The transfer chamber, where a robot moves wafers in vacuum, needs a lid that comes off for service.

All distances are from the chamber's centre. Its top is an octagon with four sides at 480 mm and corners cut back by 200 mm. The opening is 900 mm across, and reaches 458 mm along both main axes. A 4 mm O-ring lies in the chamber's top, 467 mm out on the main sides and 491 mm on the diagonals. It needs a flat face above it. Four M8 threads, 20 deep, lie on the diagonals at 515 mm. On one side the cooling station's lid begins at 482 mm.

The lid bears 1 bar from above with a safety factor of 2, and at most 70 mbar from below during venting. A hoist lifts it by two M12 eye bolts with 20.5 mm of thread. Inside is dry nitrogen, down to 0.1 mbar. Quantity: 20 a year.

Air presses on the area inside the seal with 0.101 MPa x 753 000 mm² = 76 kN. The lid is a plate of 6061-T6, milled from both sides, with a flat underside for the O-ring.

Bending is greatest in the middle, so the lid is 35 mm thick there and 25 mm at the rim. As a round plate resting on the opening's edge, it sees 1.24 x 0.101 x 450² / 35² = 21 MPa, far inside the factor of 2. The thinner rim saves about 9 kg.

The vacuum holds the lid shut, so four M8 screws outside the seal are enough. At 70 mbar from below each bears 0.007 x 753 000 / 4 = 1.3 kN.

The eye bolts' threads are 24 mm deep and stand 600 mm apart in the thick middle, where 11 mm of metal stays under them. In the rim only 1 mm would be left.

The sides lie at 478 mm, 4 mm from the cooling station's lid.

The model, in build123d:

```python
"""Transfer lid."""

import math
from functools import cache
from build123d import *

CLEAR = {3: 3.4, 4: 4.5, 5: 5.5, 6: 6.6, 8: 9, 10: 11, 12: 13.5}  # clearance holes
CHAMBER_HALF = 480
CHAMBER_CORNER = 200
CHAMBER_LID = 25
ADD = Mode.ADD
CUT = Mode.SUBTRACT
ACROSS = {"X": Plane.YZ, "Y": Plane.XZ, "Z": Plane.XY}  # sketches are drawn in (y, z), (x, z) and (x, y)


def push(sketch, start, end, axis="Z", mode=ADD):
    """Extrudes a flat sketch from start to end along an axis."""
    sense = -1 if axis == "Y" else 1
    plane = ACROSS[axis].offset(sense * start)
    extrude([plane * face for face in sketch.faces()], amount=sense * (end - start), dir=plane.z_dir, mode=mode)


def boss(d, start, end, at=((0, 0),), axis="Z", mode=ADD):
    with BuildSketch(mode=Mode.PRIVATE) as circles:
        with Locations(*at):
            Circle(d / 2)
    push(circles.sketch, start, end, axis, mode)


def bore(d, start, end, at=((0, 0),), axis="Z"):
    if at:
        boss(d, start, end, at, axis, CUT)


def prism(corners, start, end, axis="Z", r=0, mode=ADD):
    with BuildSketch(mode=Mode.PRIVATE) as outline:
        Polygon(*corners, align=None)
        if r:
            fillet(outline.vertices(), r)
    push(outline.sketch, start, end, axis, mode)


def turned(*profile, mode=ADD):
    """Revolves a profile of (diameter, z) about z."""
    revolve(Face(Wire.make_polygon([(d / 2, 0, z) for d, z in profile])), Axis.Z, mode=mode)


def polar(r, angle):
    return r * math.cos(math.radians(angle)), r * math.sin(math.radians(angle))


def ring(d, n, start=0):
    return [polar(d / 2, start + 360 * k / n) for k in range(n)]


def grid(dx, dy, x=0, y=0):
    return [(x + i * dx / 2, y + j * dy / 2) for i in ((-1, 1) if dx else (0,)) for j in ((-1, 1) if dy else (0,))]


def octagon(half, corner=CHAMBER_CORNER):
    short = half - corner
    return [(half, -short), (half, short), (short, half), (-short, half), (-half, short), (-half, -short), (-short, -half), (short, -half)]


LID_BOLTS = ring(1030, 4, 45)
LID_EYES = grid(0, 600)


@cache
def make_transfer_lid():
    with BuildPart() as lid:
        prism(octagon(CHAMBER_HALF - 2), 0, CHAMBER_LID, r=20)
        turned((0, CHAMBER_LID), (820, CHAMBER_LID), (800, CHAMBER_LID + 10), (0, CHAMBER_LID + 10))
        bore(CLEAR[8], 0, CHAMBER_LID, LID_BOLTS)
        bore(12, CHAMBER_LID - 14, CHAMBER_LID + 10, LID_EYES)  # for eye bolts
    return lid.part


result = make_transfer_lid()
```
